A hand-steered load balancer stands on one upright, which takes up to 6.1 kN m of overturning moment from any side and about 4 kN of weight, and whose top may lean by no more than 0.15°. Heights count from the top of its 450 mm square floor plate: ribs stand round the foot up to 300 mm, an eye of 6 mm rod with legs 80 mm apart, one above the other, is centred at 787 mm, four adjustable steel rollers run round the upright between 1418 and 1465 mm, and a 320 mm flange lies on top at 2148 mm, its twelve M12 bolts with 24 mm washers going in from below on a 270 mm circle. An 8 mm mains cord enters above the ribs through an M16 × 1.5 gland and rises inside to the flange's centre; the shop is dry, and 200 uprights are needed a year.

Lean decides the section, not strength. A round pipe is equally stiff toward every side and gives the rollers their track. With 219 × 8 mm, the top leans 6.1 kN m × 2148 mm / EI = 0.12°. The next smaller pipe, 193.7 × 8, would lean 0.18° and miss the limit. Bending stress is only 23 MPa, so S235 is enough, even beside the holes.

The bolt washers leave a circle of 246 mm free, so the pipe stands 13.5 mm clear of them and leaves room for its weld.

The pipe is sawn to 2148 mm and drilled in a jig. The gland's hole is centred at 315 mm, just above the ribs, and is tapped straight into the 8 mm wall, which gives five turns of thread. Two 6.2 mm holes take the eye's legs. A 12 mm vent sits near the top, at 1943 mm.

The model, in FreeCAD:

```python
"""Pillar."""

import FreeCAD as App
import Part
from FreeCAD import Vector

PILLAR_D, PILLAR_WALL, PILLAR_L = 219, 8, 2148
INLET_ANGLE, INLET_Z, VENT_ANGLE, VENT_Z, VENT_D = 15, 315, -10, 1943, 12  # heights from the pipe's foot
EYE_HOLE = 6.2
EYE_R = 40
EYE_ANGLE = 60
EYE_Z = 787


def bore(d, place):
    tool = Part.makeCylinder(d / 2, 3 * PILLAR_WALL, Vector(0, 0, -2 * PILLAR_WALL))
    return tool.transformed(place.toMatrix())


def radial(angle, r, z):
    """A place on a cylinder, its z pointing outward."""
    turn = App.Rotation(Vector(0, 0, 1), angle)
    return App.Placement(turn.multVec(Vector(r, 0, z)), turn * App.Rotation(Vector(0, 1, 0), 90))


EYE_HOLES = [radial(EYE_ANGLE, PILLAR_D / 2, EYE_Z + s * EYE_R) for s in (1, -1)]

pipe = Part.makeCylinder(PILLAR_D / 2, PILLAR_L)
pipe = pipe.cut(Part.makeCylinder(PILLAR_D / 2 - PILLAR_WALL, PILLAR_L))
pipe = pipe.cut(bore(16, radial(INLET_ANGLE, PILLAR_D / 2, INLET_Z)))  # M16 x 1.5 gland
pipe = pipe.cut(bore(VENT_D, radial(VENT_ANGLE, PILLAR_D / 2, VENT_Z)))
for place in EYE_HOLES:
    pipe = pipe.cut(bore(EYE_HOLE, place))

result = pipe
Part.show(result)
```
